- Opens the jaws of a leather punch whenever the hand relaxes.
- Datum: its fixing screw's axis on the lower jaw's flat; x forward, z up. The pivot is at x = −25.7, z = 5.8.
- Fixing: one M2.5 screw, head 4.2 mm across.
- The upper jaw swings 16.8° from open to fully shut. Under it runs a groove 5 mm wide, its floor 8.5 mm above the pivot when shut, in which the free end can slide.
- Room: a disc's rim at x = 4.3; at z = 6, the fixed throat wall 10 mm behind the screw and, when shut, the upper jaw's 8.4 mm behind, closing in above.
- Moment about the pivot: more than 19 N mm when open, to lift the lever's own weight; 425 N mm at most when shut.
- Life: 100,000 strokes, in damp air.
- 4,000 a year.

Life in a small throat is the hard part, so the strip is thin and most of the bending goes into one large curl. I use 0.3 mm spring-temper 301 stainless, cut flat and formed over a mandrel, which needs no press tool.

The curl has a 5.7 mm inside radius and turns through 136.5°, as fitted with the jaws open. It is formed 14° wider to give preload. Fully shut, it has bent about 31°: 0.54 rad over 13.9 mm, times 0.15 mm, is 0.58% strain. That is high, so the life must be tested.

The strip is 6 mm wide at the foot and narrows to 2 mm along the 20 mm leg, so the leg bends too. The end turns down by 30° to lie nearly along the groove and slide; the groove's sides stop the strip from swinging round its one screw.

The foot reaches 3 mm ahead of the screw, clear of the disc. Its 2.7 mm hole sits in the flat, not in the bend.

The part in OpenSCAD (millimetres):

```openscad
// Leaf spring.

$fn = 96;
eps = 0.01;

LEAF_W = 6;
LEAF_T = 0.3;
LEAF_HOLE = 2.7;
LEAF_CORNER = 1.5;
LEAF_TOE = 3;      // flat ahead of the screw
LEAF_FOOT = 2.2;   // flat behind the screw
CURL_R = 5.7;      // inside radius
CURL = 136.5;      // angle
// end of the leg and its tip
LEG = 20;
TIP_R = 1.6;
TIP = 30;
TIP_FLAT = 0.5;
// between these places along the leg the strip narrows, so that all of it bends alike
TAPER = [-3, 12.5];
TIP_W = 2;

slope = 180 - CURL;
curl_r = CURL_R + LEAF_T / 2;
leg = [-LEAF_FOOT - curl_r * sin(slope), LEAF_T / 2 + curl_r * (1 + cos(slope))];   // foot of the leg, x and z

function polar(r, angle) = r * [cos(angle), sin(angle)];

function arc(centre, r, from, to, steps) =
    [for (i = [0 : steps]) centre + polar(r, from + (to - from) * i / steps)];

// A line along the strip, from the toe to the tip, at a distance d outside its middle; the screw stands at x = 0.
function leaf_line(d) =
    let (
        tip_r = TIP_R + LEAF_T / 2,
        curl_centre = [-LEAF_FOOT, LEAF_T / 2 + curl_r],
        tip_centre = leg + polar(LEG, slope) - polar(tip_r, slope + 90),
        tip_end = tip_centre + polar(tip_r + d, slope + 90 - TIP)
    )
    concat(
        [[LEAF_TOE, LEAF_T / 2 - d]],
        arc(curl_centre, curl_r + d, 270, 270 - CURL, 60),
        arc(tip_centre, tip_r + d, slope + 90, slope + 90 - TIP, 12),
        [tip_end + polar(TIP_FLAT, slope - TIP)]
    );

module strip() {
    inside = leaf_line(-LEAF_T / 2);
    rotate([90, 0, 0])
        linear_extrude(LEAF_W, center = true)
            polygon(concat(
                leaf_line(LEAF_T / 2),
                [for (i = [len(inside) - 1 : -1 : 0]) inside[i]]
            ));
}

// What the rounding takes off one corner of the toe.
module corner() {
    translate([LEAF_TOE - LEAF_CORNER, LEAF_W / 2 - LEAF_CORNER, -eps])
        linear_extrude(LEAF_T + 2 * eps)
            difference() {
                square(LEAF_CORNER + eps);
                circle(LEAF_CORNER);
            }
}

// What the taper takes off one side of the leg.
module side() {
    translate([leg[0], 0, leg[1]])
        rotate([0, -slope, 0])
            linear_extrude(CURL_R, center = true)
                polygon([
                    [TAPER[0], LEAF_W / 2],
                    [TAPER[1], TIP_W / 2],
                    [2 * LEG, TIP_W / 2],
                    [2 * LEG, LEAF_W]
                ]);
}

difference() {
    strip();
    translate([0, 0, -eps])
        cylinder(d = LEAF_HOLE, h = 2 * LEAF_T);
    for (m = [0, 1])
        mirror([0, m, 0]) {
            corner();
            side();
        }
}
```
